The front foot of a rowing machine is a flat oval steel tube, 70 mm wide and 40 mm high, lying across the machine; this part joins it removably to the welded frame. Two M8 threads in the tube's top lie on its centre line, 45 mm either side of the middle. Two frame tubes, flat ovals 50 mm deep and 25 mm wide, come down onto the foot from behind at 45 degrees, 67.5 mm either side of the middle; their centre lines pass 8 mm below and behind the centre of the tube's rear rounding. When the machine is tipped onto the wheels in its front foot, its whole weight of about 270 N passes through here. It is used indoors, and 20,000 are needed a year.

The foot has to come off, but the frame tubes are best welded, so the part is a plate that lies on the foot and wraps its rear rounding. It is 2.5 mm S235, blanked and then rolled to a 20 mm inside radius, and is welded and powder coated with the frame.

The frame tubes' contact reaches 135 degrees round from the top. The wrap goes on to 150 degrees, with a 4 mm straight lip, so all of that contact is on plate. As it stops short of 180 degrees, the lip slopes open and lets the foot slide in freely from the front.

The plate is 164 mm long, which leaves 2 mm beyond each frame tube's outer face. Its flat reaches 36 mm forward and covers the foot's 30 mm flat top. Two 9 mm holes take the M8 screws with 1 mm of play for weld distortion and paint.

The part in CadQuery (millimetres):

```python
"""Saddle, drawn upside down: its top face is at z = 0 and the foot lies on its +z side.

y runs to the rear from the line where the foot's flat top meets its rear rounding.
"""

import math

import cadquery as cq

SIDES = (-1, 1)  # left, right
SADDLE_T, SADDLE_LONG, SADDLE_FLAT, SADDLE_WRAP, SADDLE_HOLES = 2.5, 164, 36, 150, 45
OVAL = (70, 40, 1.5)
ROUND_X = (OVAL[0] - OVAL[1]) / 2
SADDLE_LIP = 4

R_IN = OVAL[1] / 2
R_OUT = R_IN + SADDLE_T


def bend(r, angle, leaf=0):
    """A point (y, z) on the bend at radius r, or on the leaf beyond it."""
    a = math.radians(angle)
    return (
        r * math.sin(a) + leaf * math.cos(a),
        R_OUT - r * math.cos(a) + leaf * math.sin(a),
    )


# the bent sheet, seen from its end
saddle = (
    cq.Workplane("YZ")
    .moveTo(-SADDLE_FLAT, 0)
    .lineTo(0, 0)
    .threePointArc(bend(R_OUT, SADDLE_WRAP / 2), bend(R_OUT, SADDLE_WRAP))
    .lineTo(*bend(R_OUT, SADDLE_WRAP, SADDLE_LIP))
    .lineTo(*bend(R_IN, SADDLE_WRAP, SADDLE_LIP))
    .lineTo(*bend(R_IN, SADDLE_WRAP))
    .threePointArc(bend(R_IN, SADDLE_WRAP / 2), (0, SADDLE_T))
    .lineTo(-SADDLE_FLAT, SADDLE_T)
    .close()
    .extrude(SADDLE_LONG / 2, both=True)
)

# round corners of the flat
saddle = saddle.edges("|Z").fillet(4)

holes = (
    cq.Workplane("XY")
    .pushPoints([(s * SADDLE_HOLES, -ROUND_X) for s in SIDES])
    .circle(9 / 2)
    .extrude(SADDLE_T)
)

result = saddle.cut(holes)
```
